Four of these hang a drone's batteries and payload below its frame. Each spans 86 mm, from the underside of a 2.5 mm plate to the top of a rail clamp.

Both neighbours have a 4.5 mm hole on the post's axis. From above comes a screw that reaches 9.5 mm past the plate. From below, one reaches 8.7 mm past the clamp and holds clamp and tray as well; it is undone for service.

The worst post is pulled with 100 N when the aircraft lands hard, and pushed sideways with 13 N at its lower end in a sharp manoeuvre. The nearest battery is 23 mm from the axis. It is exposed to rain. We use 600 a year.

The 4.5 mm holes suit M4, so the post is tapped M4 at both ends: 11 mm of thread in 14 mm of drilling, more than either screw reaches. The middle stays solid.

An 8 mm round bar leaves 2 mm of wall round the thread. The side load governs: 13 N × 86 mm = 1.1 N m, taken as if the lower end were free, gives 24 MPa at the hollow upper end. The 100 N pull adds under 3 MPa. Aluminium 6061 carries that easily and is light, and it stands the rain without a coating.

The bar is faced to 86 mm, tapped and given 0.3 mm chamfers. The end faces are the seats, so four equal lengths keep the tray level.

The part in build123d (millimetres):

```python
"""Tray post."""

import math
from build123d import *

CORE = {2.5: 2.05, 3: 2.5, 4: 3.3}
PLATE_T = 2.5
PLATE_GAP = 45
TOP_Z = PLATE_GAP / 2 + PLATE_T
RAIL_Z = -120
GRIP_H = 18
POST_D = 8
POST_TAP = 11
POST_DRILL = 14
POST_L = -TOP_Z - RAIL_Z - GRIP_H / 2
UP, DOWN = (Align.CENTER, Align.CENTER, Align.MIN), (Align.CENTER, Align.CENTER, Align.MAX)


def turned(*points):
    """The half section (r, z) of a round piece."""
    with BuildSketch(Plane.XZ) as section:
        Polygon(*points, align=None)
    return section.sketch


def drilled(d, depth):
    """A blind hole from z = 0 downward, with the drill's point."""
    with BuildPart() as hole:
        revolve(turned((0, 0), (0, -depth - d / 2 * math.tan(math.radians(20))), (d / 2, -depth), (d / 2, 0)), Axis.Z)
    return hole.part


def tapped(d, length, depth):
    """A blind tapped hole from z = 0 downward."""
    with BuildPart() as hole:
        add(drilled(CORE[d], depth))
        Cylinder(d / 2, length, align=DOWN)
    return hole.part


d = POST_D
length = POST_L
thread = 4
tap = POST_TAP
depth = POST_DRILL

with BuildPart() as post:
    Cylinder(d / 2, length, align=UP)
    chamfer(post.edges().filter_by(GeomType.CIRCLE), 0.3)
    with Locations(Pos(0, 0, length), Rot(180, 0, 0)):
        add(tapped(thread, tap, depth), mode=Mode.SUBTRACT)

result = post.part
```
